First gear of a servo's reduction train, carried on the motor shaft. z is measured in mm from the end of the motor's nose.
- Shaft: ⌀1.5 with one flat, 1.3 across. The flatted length runs from z 0.3 to 3.3.
- It drives an aluminium wheel of 50 teeth, module 0.3, 20° pressure angle and −0.4 shift at 9 mm centres, 5:1. The wheel's face lies at z 2.1 to 3.1.
- It turns inside a fixed hood with a bore of about ⌀4.2 and a roof at z 3.6.
- 16 mN·m at stall; 21,300 rpm running free, greased.
- The shaft can't take a heavy press force, as the motor's own bearings are behind it.
- 20,000 a year.

5:1 against 50 teeth means 10 teeth. A shift of +0.4 balances the wheel's and keeps the 9 mm centres; it also nearly clears the undercut that so few teeth would have. The tips are shortened a little, to ⌀3.75, which keeps a land on them and clears the hood.

At stall the teeth carry 16 / 1.5 = 11 N. Brass is strong enough for that, and it turns, broaches and hobs easily from bar.

Between the bore and the tooth roots there is only 0.48 mm of metal. A press fit would stress that rim and load the motor's bearings, so the flatted bore slips on with 0.03 of play. The flat drives, and retaining compound fills the gap. A small chamfer at the motor end helps the pinion onto the shaft.

The length of 3 mm uses the whole flat and leaves 0.3 to the roof.

CAD program (build123d, mm):

```python
"""Motor pinion. Here z = 0 is its motor end, which sits 0.3 above the end of the motor's nose."""

import math
from collections import namedtuple
from build123d import *

Gear = namedtuple("Gear", "module teeth shift backlash topping", defaults=[0])
MOTOR_PINION = Gear(0.3, 10, 0.4, 0.02, 0.15)
PRESSURE_ANGLE = 20
BREAK = 0.1  # chamfer on the small turned pieces
MOTOR_PINION_L = 3
MOTOR_SHAFT = 1.5
MOTOR_FLAT, MOTOR_BOND = 1.3, 0.03  # the shaft's flat drives the pinion; retaining compound fills the play
ABOVE = (Align.CENTER, Align.CENTER, Align.MIN)


def tip_d(gear):
    return gear.module * (gear.teeth + 2 + 2 * gear.shift - 2 * gear.topping)


def root_d(gear):
    return gear.module * (gear.teeth - 2.5 + 2 * gear.shift)


def toothed(gear):
    """The outline of an involute gear with round roots, a tooth on +x."""
    alpha = math.radians(PRESSURE_ANGLE)
    base, root, tip = gear.module * gear.teeth / 2 * math.cos(alpha), root_d(gear) / 2, tip_d(gear) / 2
    start, pitch = max(base, root + gear.module / 2), 2 * math.pi / gear.teeth

    def half(r):
        roll = math.acos(min(base / r, 1))
        return (math.pi / 2 + 2 * gear.shift * math.tan(alpha) - gear.backlash / gear.module) / gear.teeth + math.tan(alpha) - alpha - math.tan(roll) + roll

    def at(r, angle):
        return r * math.cos(angle), r * math.sin(angle)

    with BuildSketch(mode=Mode.PRIVATE) as outline:
        with BuildLine():
            for k in range(gear.teeth):
                a = k * pitch
                for side in (-1, 1):
                    ThreePointArc(*[at(r, a + side * half(r)) for r in (start, (start + tip) / 2, tip)])
                ThreePointArc(at(tip, a - half(tip)), at(tip, a), at(tip, a + half(tip)))
                ThreePointArc(at(start, a + half(start)), at(root, a + pitch / 2), at(start, a + pitch - half(start)))
        make_face()
    return outline.sketch


def flatted(play):
    """The section of the motor's shaft end, or with play that of the pinion's bore."""
    with BuildSketch(mode=Mode.PRIVATE) as section:
        Circle((MOTOR_SHAFT + play) / 2)
        split(bisect_by=Plane.YZ.offset(MOTOR_FLAT - MOTOR_SHAFT / 2 + play / 2), keep=Keep.BOTTOM)
    return section.sketch


with BuildPart() as pinion:
    extrude(toothed(MOTOR_PINION), amount=MOTOR_PINION_L)
    extrude(flatted(MOTOR_BOND), amount=MOTOR_PINION_L, mode=Mode.SUBTRACT)
    Cone(MOTOR_SHAFT / 2 + BREAK, 0, MOTOR_SHAFT / 2 + BREAK, align=ABOVE, mode=Mode.SUBTRACT)

result = pinion.part
```
